- Front wall of a vibrating hopper for small parts. It holds back the filling and lets parts out below.
- Datum: the underside of the hopper's floor, and its middle line.
- It closes a folded stainless trough of 1.2 mm sheet. Outside, the trough is 114 mm wide up to 73 mm, widens to 204 mm at 140 mm, and rises straight to 162 mm.
- A sliding gate, 110 mm wide, lies on the outer face and sets the outlet. Its lower edge travels from the trough's floor to 39 mm.
- Three M4 screws clamp the gate, 65 mm up, on the middle line and 34 mm to each side. They are loosened from outside, with the hopper full.
- Load: up to 3 litres of parts, shaken at 50 Hz or more.
- One per hopper, 150 a year.

The wall is a flat blank of 304 sheet, 1.2 mm thick like the trough, so the two weld evenly. A laser cuts it to the trough's inside contour, bend radii included. It drops in between the sides and needs no flange.

Its lower edge runs straight across at 48 mm. The gate's edge rises only to 39 mm, so the gate alone sets the opening, and no part catches on a second edge behind it.

The gate's screws need threads that stay put when nobody can reach inside. Three 5.4 mm holes take self-clinching M4 nuts, pressed in before welding. They must be the hardened kind made for stainless sheet. From the holes to the outlet's edge 14 mm of sheet remain, so pressing doesn't bulge that edge.

CAD program (FreeCAD, mm):

```python
"""Hopper front."""

import math
import FreeCAD as App
import Part
from FreeCAD import Vector

CLINCH = {4: (5.4, 7.9, 2)}
HOPPER_T = 1.2
HOPPER_R = 2
CHUTE_HALF, RIM_HALF, CHUTE_H, FUNNEL_H, HOPPER_H, OUTLET_H = 57, 102, 73, 140, 162, 48
GATE_SLOTS = (-34, 0, 34)
GATE_SCREW_Z = 65

# The front fits inside the bent sheet, one thickness in from its outer face
slope = math.atan2(RIM_HALF - CHUTE_HALF, FUNNEL_H - CHUTE_H)
rise = HOPPER_T * math.tan(slope / 2)
chute_x, rim_x = CHUTE_HALF - HOPPER_T, RIM_HALF - HOPPER_T
chute_z, funnel_z = CHUTE_H + rise, FUNNEL_H + rise

right = [(chute_x, OUTLET_H), (chute_x, chute_z), (rim_x, funnel_z), (rim_x, HOPPER_H)]
corners = right + [(-x, z) for x, z in reversed(right)]
points = [Vector(x, 0, z) for x, z in corners]
part = Part.Face(Part.makePolygon(points + points[:1])).extrude(Vector(0, HOPPER_T, 0))

# Round the corners at the bends of the sheet
for z, r in ((funnel_z, HOPPER_R), (chute_z, HOPPER_R + HOPPER_T)):
    part = part.makeFillet(r, [e for e in part.Edges if abs(e.CenterOfMass.z - z) < 1e-3])

holes = [Part.makeCylinder(CLINCH[4][0] / 2, HOPPER_T, Vector(x, 0, GATE_SCREW_Z), Vector(0, 1, 0)) for x in GATE_SLOTS]
part = part.cut(holes)

result = part
Part.show(result)
```
